The fixed half of a clamp holds a support arm to tripod tubes of 15 to 50 mm; 2,000 a year. From the mouth of its socket, x inward and y toward the tube, it takes a 15.9 mm spigot 25.5 mm long, waisted to 13.5 mm between x = 5 and 20.5, which a sprung 6 mm cross pin with a 3 mm neck, kept in by a 6 mm clip at its far end, must catch and an M6 screw must stop from turning. The moving jaw, 40 mm wide, swings on an 8 mm pin at (44, 0), with 27 mm between its ears for the body and two springs, each 6.5 mm wide; an M8 x 40 lever screw at x = 62 pushes its heel toward +y with 2.8 kN, and two rubber pads of 14 x 34 mm line the fixed grip. The back also has two M5 threads, 9 mm deep, at x = 23.5 and 13.5 mm to each side of mid-width.

Socket, grip, hinge and screw boss lie in different directions, and milling them from the solid would waste most of the block. At 2,000 a year I have it die-cast in A380, parted at mid-width, then machine the bores and threads and powder coat it with those masked.

The grip is a V of 120 degrees, which centres both small and large tubes and gives each pad a flat. Pockets cored from both sides leave a 4 mm web, and core pins form the socket and the holes for the hinge, cross pin, lever and M5 threads undersize, so the walls stay even. Without its pin the metal at the socket would be 22 mm thick, and boring it would open pores. Outer walls have 1.5 degrees of draft, cores 2.5. A flat end on the M6 screw's boss would lie along the die's pull and drag as the die opens, so it too falls away by 1.5 degrees, 0.16 mm over the 6 mm to each side of the parting.

The cross pin's bore cuts into the side of the 16.1 mm socket. The pin then stands about 1 mm behind the spigot's full diameter, yet clears its waist.

The hinge lug is 13 mm wide, which leaves 7 mm on each side for a spring. A rib 26.8 mm wide beside it guides the ears and keeps them off the springs. The lever's M8 thread is 12 mm long: 2,800 / 151 = 19 MPa in shear.

The model, in CadQuery:

```python
"""Clamp body."""

from math import cos, radians, sin
import cadquery as cq

M5 = (5, 0.8)
M6 = (6, 1)
M8 = (8, 1.25)
DRAFT, CORE_DRAFT = 1.5, 2.5  # on die castings
PRESS = 0.02  # interference of the hinge pin in its bore
CLAMP_W = 40
CLAMP_BLOCK = 30
CLAMP_BACK = -12
CLAMP_SOCKET = 16.1, 26.5  # takes a 5/8 inch lighting spigot
VEE, VEE_ANGLES, VEE_L, FIXED_TIP = (8, 37.5), (78, -42), 22, (7, 60)
HINGE = (44, 0)
LUG_W = 13
ARM_W = 20
HINGE_D = 8
LUG_R = 9
LUG_L = 16
CHEEK, CHEEK_AT = (6, 3.6, 26.8), (45.5, -8.1)  # a rib between the jaw's ears, which keeps them off the springs
SCREW_X, SCREW_BOSS, SCREW_BOSS_Y = 62, (27, 19), (-19, -31)
LOCK_X = 17
LOCK_BOSS = (12, 4)
SIDE_HOLE, SIDE_THREAD, WINDOW_AT, WINDOW = (23.5, 13.5), 9, (10, 14), (12, 5, 13)
CAST_WALL = 4
CLAMP_ARM = (20, -10), (36, -30), (57, -30.5), (57, -19.5), (48, -8)
CLAMP_POCKET = (4, 4), (12, 4), (12, 14.5), (21, 14.5), (21, 4), (26.5, 4), (26.5, 15), (4, 35)
ARM_POCKET = (31, 3), (31, -16), (38.5, -25.5), (54.5, -26), (42, -10), (35.5, -6), (35.5, 3)
CATCH_AT = (16.5, 9.9)
CATCH_D = 6
CATCH_NECK = 3
CATCH_FLOOR = -15.5
CLIP_Z = -18
CLIP_ROOM = 7


def polar(radius, angle, start=(0, 0)):
    return start[0] + radius * cos(radians(angle)), start[1] + radius * sin(radians(angle))


def rounded(corners, radius):
    """A polygon with all its corners rounded."""
    return cq.Sketch().polygon([*corners, corners[0]]).vertices().fillet(radius)


def tap_drill(d, pitch):
    return round(d - pitch + 0.02, 1)


def tapped(body, plane, points, d, pitch, depth):
    """A blind thread below each point, drilled two pitches deeper."""
    return (
        body.copyWorkplane(plane)
        .pushPoints(points)
        .hole(d, depth)
        .pushPoints(points)
        .hole(tap_drill(d, pitch), depth + 2 * pitch)
    )


def cores(corners):
    """Pockets from both sides of a clamp casting, which leave a web in the middle."""
    return (
        cq.Workplane("XY", origin=(0, 0, -CLAMP_W / 2))
        .placeSketch(rounded(corners, 1.6))
        .extrude((CLAMP_W - CAST_WALL) / 2, taper=CORE_DRAFT)
        .faces(">Z")
        .edges()
        .fillet(0.6)
        .mirror("XY", union=True)
    )


def back_core():
    """The slide that forms the two windows in the back."""
    window = cq.Sketch().rect(*WINDOW[:2]).vertices().fillet(1.5)
    return (
        cq.Workplane("XZ", origin=(0, CLAMP_BACK, 0))
        .pushPoints([(WINDOW_AT[0], -WINDOW_AT[1]), WINDOW_AT])
        .placeSketch(window)
        .extrude(-WINDOW[2], taper=CORE_DRAFT)
    )


def make_clamp_casting():
    """Parted at z = 0. The core pins of the socket and the holes are left out; the finished bores are cut below."""
    upper, lower = polar(VEE_L, VEE_ANGLES[0], VEE), polar((CLAMP_BLOCK - VEE[0]) / cos(radians(VEE_ANGLES[1])), VEE_ANGLES[1], VEE)
    inner, outer = SCREW_BOSS_Y
    jaw_corners = [(0, CLAMP_BACK), (CLAMP_BLOCK, CLAMP_BACK), lower, VEE, upper, FIXED_TIP, (0, VEE[1])]
    fixed_jaw = cq.Workplane("XY").placeSketch(rounded(jaw_corners, 2)).extrude(CLAMP_W / 2, taper=DRAFT)
    arm = cq.Workplane("XY").placeSketch(rounded(CLAMP_ARM, 1)).extrude(ARM_W / 2, taper=DRAFT)
    lug = (
        cq.Workplane("XY", origin=(*HINGE, 0))
        .moveTo(-LUG_L, -LUG_R)
        .lineTo(0, -LUG_R)
        .threePointArc((LUG_R, 0), (0, LUG_R))
        .lineTo(-LUG_L, LUG_R)
        .close()
        .extrude(LUG_W / 2, taper=DRAFT)
    )
    lug_foot = (
        cq.Workplane("XY", origin=(*HINGE, 0))
        .polyline([(-LUG_L, CLAMP_BACK), (LUG_R / 2 + 1, CLAMP_BACK), (LUG_R / 2 + 1, 0), (-LUG_L, 0)])
        .close()
        .extrude(LUG_W / 2, taper=DRAFT)
    )
    cheek = (
        cq.Workplane("XY", origin=(*CHEEK_AT, 0))
        .placeSketch(cq.Sketch().rect(*CHEEK[:2]).vertices().fillet(1))
        .extrude(CHEEK[2] / 2, taper=DRAFT)
    )
    body = fixed_jaw.union(arm).union(lug).union(lug_foot).union(cheek).mirror("XY", union=True)

    screw_boss = (
        cq.Workplane("XY", origin=(SCREW_X, 0, 0))
        .polyline([(0, inner), (0, outer), (SCREW_BOSS[1] / 2, outer + 0.5), (SCREW_BOSS[0] / 2, inner - 0.7)])
        .close()
        .revolve(360, (0, 0, 0), (0, 1, 0))
    )
    # the lock boss's end has draft to both sides of the parting
    lock_end = (
        cq.Workplane("XY", origin=(LOCK_X, CLAMP_BACK, 0))
        .rect(2 * LOCK_BOSS[0], 2 * LOCK_BOSS[1])
        .extrude(LOCK_BOSS[0], taper=DRAFT)
        .mirror("XY", union=True)
    )
    lock_boss = (
        cq.Workplane("XZ", origin=(LOCK_X, CLAMP_BACK + 1, 0))
        .circle(LOCK_BOSS[0] / 2)
        .extrude(LOCK_BOSS[1] + 2)
        .intersect(lock_end)
    )
    body = body.union(screw_boss).union(lock_boss)
    body = body.cut(cores(CLAMP_POCKET)).cut(cores(ARM_POCKET))

    # barrel round the socket
    barrel = cq.Workplane("YZ", origin=(1, 0, 0)).circle(-CLAMP_BACK - 1).extrude(CLAMP_BLOCK - 2)
    return body.union(barrel).cut(back_core())


body = make_clamp_casting()
body = body.cut(cq.Workplane("YZ").circle(CLAMP_SOCKET[0] / 2).extrude(CLAMP_SOCKET[1]))
body = body.copyWorkplane(cq.Workplane("XY", origin=(*HINGE, CLAMP_W / 2))).hole(HINGE_D - PRESS)
body = body.copyWorkplane(cq.Workplane("XZ", origin=(SCREW_X, SCREW_BOSS_Y[1], 0))).hole(
    M8[0], SCREW_BOSS_Y[0] - SCREW_BOSS_Y[1]
)
body = body.copyWorkplane(cq.Workplane("XZ", origin=(LOCK_X, CLAMP_BACK - LOCK_BOSS[1] - 1, 0))).hole(
    M6[0], LOCK_BOSS[1] - CLAMP_BACK + 1
)
body = tapped(
    body,
    cq.Workplane("XZ", origin=(0, CLAMP_BACK, 0)),
    [(SIDE_HOLE[0], -SIDE_HOLE[1]), SIDE_HOLE],
    *M5,
    SIDE_THREAD,
)
body = body.copyWorkplane(cq.Workplane("XY", origin=(*CATCH_AT, CLAMP_W / 2))).cboreHole(
    CATCH_NECK + 0.2, CATCH_D, CLAMP_W / 2 - CATCH_FLOOR
)
body = body.copyWorkplane(cq.Workplane("XY", origin=(*CATCH_AT, CLIP_Z))).hole(CLIP_ROOM, CLAMP_W)

result = body
```
